- Purpose: the axle on which a fuse tube hangs and swings. It also carries a small sprung lever.
- Datum: the middle of the axle.
- Toggle: two walls, from 10 to 18 mm each side, bored 10 mm. The axle must not turn or slide in them.
- Between them: a lever with 10.2 mm holes and a spring of 12.6 mm bore, threaded on as the axle goes in from one side.
- Hinge cheeks: from 18.5 to 21 mm each side, with 10.5 mm round holes, each open through a throat 7.7 mm wide.
- The axle must pass the throats while the tube hangs, within about 17° either way, and stay caught when it is closed, 148° back from the middle of that range.
- Load: 300 N, shared by both ends. It carries no current.
- Rain and frost, no seizing. 20,000 a year.

A plain 10 mm axle would never pass a 7.7 mm throat, so the ends get two flats, 5 mm apart. With these the axle passes when turned up to about 20° from the throat's line. Turned further, its round sides are too wide and it stays caught. Closed, it is 148° round. As the two flats are alike, that is 32° from the throat's line, where the axle measures 8.8 mm across.

The flats are 4.5 mm long and start 17.5 mm from the middle, so they cover the whole cheek. At 44 mm the axle stands out 1 mm beyond each cheek. Each end carries 150 N at about 2 mm from the toggle's wall, which is only some 7 MPa in bending.

The body is 9.96 mm and slides through both walls, the lever and the spring. Only a knurled band of 10.08 mm, 7 mm long near the trailing end, presses into the wall on the entry side at the end of the stroke. A jig sets the flats' angle while it is pressed in.

Brass wire suits heading and doesn't rust in the hinge. The flats are milled afterwards, and the ends have 0.4 mm chamfers.

The model, in CadQuery:

```python
"""Trunnion shaft, along z from its leading end at z = 0; its middle is at z = 22."""

import cadquery as cq

SHAFT_D, SHAFT_PLAY, KNURL_D, KNURL_Z = 10, 0.04, 10.08, (32, 39)
SHAFT_L, FLATS, FLATS_L = 44, 5, 4.5  # the ends stand out by 1 so that they bear on the whole cheek

SHAFT_R = (SHAFT_D - SHAFT_PLAY) / 2
SHAFT_SIDE = [(0, 0), (SHAFT_R - 0.4, 0), (SHAFT_R, 0.4), (SHAFT_R, KNURL_Z[0] - 0.5), *[(KNURL_D / 2, z) for z in KNURL_Z], (SHAFT_R, KNURL_Z[1] + 0.5),
              (SHAFT_R, SHAFT_L - 0.4), (SHAFT_R - 0.4, SHAFT_L), (0, SHAFT_L)]  # the raised band is knurled

flats = (
    cq.Workplane("XY")
    .pushPoints([(side * (FLATS + SHAFT_D) / 2, 0, z) for side in (-1, 1) for z in (0, SHAFT_L - FLATS_L)])
    .box(SHAFT_D, SHAFT_D, FLATS_L, centered=(True, True, False))
)

result = (
    cq.Workplane("XZ")
    .polyline(SHAFT_SIDE)
    .close()
    .revolve(360, (0, 0, 0), (0, 1, 0))
    .cut(flats)
)
```
